A belt reducer on the side of a gantry needs a cover against sleeves, hoses and offcuts. The host machine's fencing keeps fingers out. Heights are from the large wheel's axis, depths from the mounting plate's outer face.
- The large wheel is 59.5 mm in diameter. The small pulley, 32 mm, sits 83.8 mm above it, and may be set 2 mm higher.
- Wheel and shaft reach 20 mm out.
- The plate is 62 mm wide and 6 mm thick. Each edge has M3 threads at -1 and +85 mm, 3 mm behind its face.
- An energy chain moves past 44.8 mm out.
- It comes off for every belt change.
- 500 a year.

At 500 a year, a laser-cut blank with three folds needs no tooling. It is 1.2 mm 5052-H32, which takes the 1.5 mm inside bends without cracking.

The sides stand 62 mm apart, so they fit the plate and clear the large wheel by 1.25 mm each side. The face lies 27 mm out: 7 mm beyond wheel and shaft, and well inside the chain's path. Its lower end is an arc of about 30 mm radius, which just covers the large wheel.

The sides end 1 mm above the plate. Only four ears reach down over its edges, each with one M3 screw, so four screws free it for a belt change. Sides and face have slots 5 mm wide. The bottom stays open, which saves a fold but leaves the belt within reach there; the fencing has to keep fingers away. It can't stop a hose or an offcut that is already inside it, and an open top, 27 mm deep, would let both fall onto the small pulley. So the face ends square at the top and folds down into a flap 59 mm wide and as deep as the sides, with its inside at +113 mm. The small pulley reaches 101.8 mm at its highest, so the flap clears it by 11 mm. The sides end at +110 mm, because the sheet would tear if their bends ran into the flap's. That leaves a gap of about 3 mm at each upper corner, narrower than the slots. The bottom can stay open; offcuts drop out there.

CAD program (CadQuery, mm):

```python
"""Guard. Y is the height above the large wheel's axis. Z points outward from the inside of the face, which lies 27 mm out from the plate."""

import math
import cadquery as cq

CLEAR = {3: 3.4, 4: 4.5, 5: 5.5, 6: 6.6}
GUARD_T, GUARD_BEND, GUARD_W, GUARD_DEPTH = 1.2, 1.5, 62, 30  # inside; the depth runs to the screws
GUARD_SCREWS, GUARD_SIDE, GUARD_EAR, GUARD_EDGE = (-1, 85), (-8, 110), 4, 26
GUARD_TOP = 113  # the flap's inside; the sides end short of its bend
GUARD_SLOTS, GUARD_SLOT, GUARD_SLOT_PITCH, GUARD_SLOT_AT = 11, (16, 5), 10, 13
GUARD_CROWN, GUARD_VENT, GUARD_VENT_R = 24, (12, 5), 15


def guard_side():
    """One slotted side of the guard: X from the outer face's inside toward the screws, Y up."""
    middle = sum(GUARD_SIDE) / 2
    plane = cq.Plane(origin=(GUARD_W / 2, 0, 0), xDir=(0, 0, -1), normal=(1, 0, 0))
    ears = (
        cq.Workplane(plane)
        .pushPoints([(GUARD_DEPTH - GUARD_EAR, y) for y in GUARD_SCREWS])
        .rect(4 * GUARD_EAR, 11)
        .extrude(GUARD_T)
        .edges("|X")
        .fillet(GUARD_EAR)
    )
    holes = (
        cq.Workplane(plane)
        .pushPoints([(GUARD_DEPTH, y) for y in GUARD_SCREWS])
        .circle(CLEAR[3] / 2)
        .extrude(GUARD_T)
    )
    slots = (
        cq.Workplane(plane)
        .center(GUARD_SLOT_AT, middle)
        .rarray(1, GUARD_SLOT_PITCH, 1, GUARD_SLOTS)
        .slot2D(*GUARD_SLOT)
        .extrude(GUARD_T)
    )
    return (
        cq.Workplane(plane)
        .center((GUARD_BEND + GUARD_EDGE) / 2, middle)
        .rect(GUARD_EDGE - GUARD_BEND, GUARD_SIDE[1] - GUARD_SIDE[0])
        .extrude(GUARD_T)
        .union(ears)
        .cut(holes)
        .cut(slots)
    )


def guard_face():
    half, low, high = GUARD_W / 2 - GUARD_BEND, GUARD_SIDE[0], GUARD_TOP - GUARD_BEND
    face = (
        cq.Workplane("XY")
        .moveTo(half, low)
        .lineTo(half, high)
        .lineTo(-half, high)
        .lineTo(-half, low)
        .threePointArc((0, low - GUARD_CROWN), (half, low))
        .close()
        .extrude(GUARD_T)
    )
    for y in GUARD_SCREWS:
        vents = (
            cq.Workplane("XY", origin=(0, y, 0))
            .polarArray(GUARD_VENT_R, 30, 360, 6)
            .slot2D(*GUARD_VENT)
            .extrude(GUARD_T)
        )
        face = face.cut(vents)
    return face


def bend_section(workplane, radius, thickness):
    """A quarter ring in the first quadrant."""
    outer, diagonal = radius + thickness, math.sqrt(0.5)
    return (
        workplane.moveTo(radius, 0)
        .lineTo(outer, 0)
        .threePointArc((outer * diagonal, outer * diagonal), (0, outer))
        .lineTo(0, radius)
        .threePointArc((radius * diagonal, radius * diagonal), (radius, 0))
        .close()
    )


side_bend = bend_section(
    cq.Workplane("XZ", origin=(GUARD_W / 2 - GUARD_BEND, GUARD_SIDE[1], -GUARD_BEND)), GUARD_BEND, GUARD_T
).extrude(GUARD_SIDE[1] - GUARD_SIDE[0])

# The flap that closes the top
flap_bend = bend_section(
    cq.Workplane("YZ", origin=(0, GUARD_TOP - GUARD_BEND, -GUARD_BEND)), GUARD_BEND, GUARD_T
).extrude(GUARD_W / 2 - GUARD_BEND, both=True)
flap = (
    cq.Workplane("XY", origin=(0, GUARD_TOP, -GUARD_EDGE))
    .box(GUARD_W - 2 * GUARD_BEND, GUARD_T, GUARD_EDGE - GUARD_BEND, centered=(True, False, False))
    .union(flap_bend)
)

result = (
    guard_side()
    .union(side_bend)
    .mirror("YZ", union=True)
    .union(guard_face())
    .union(flap)
)
```
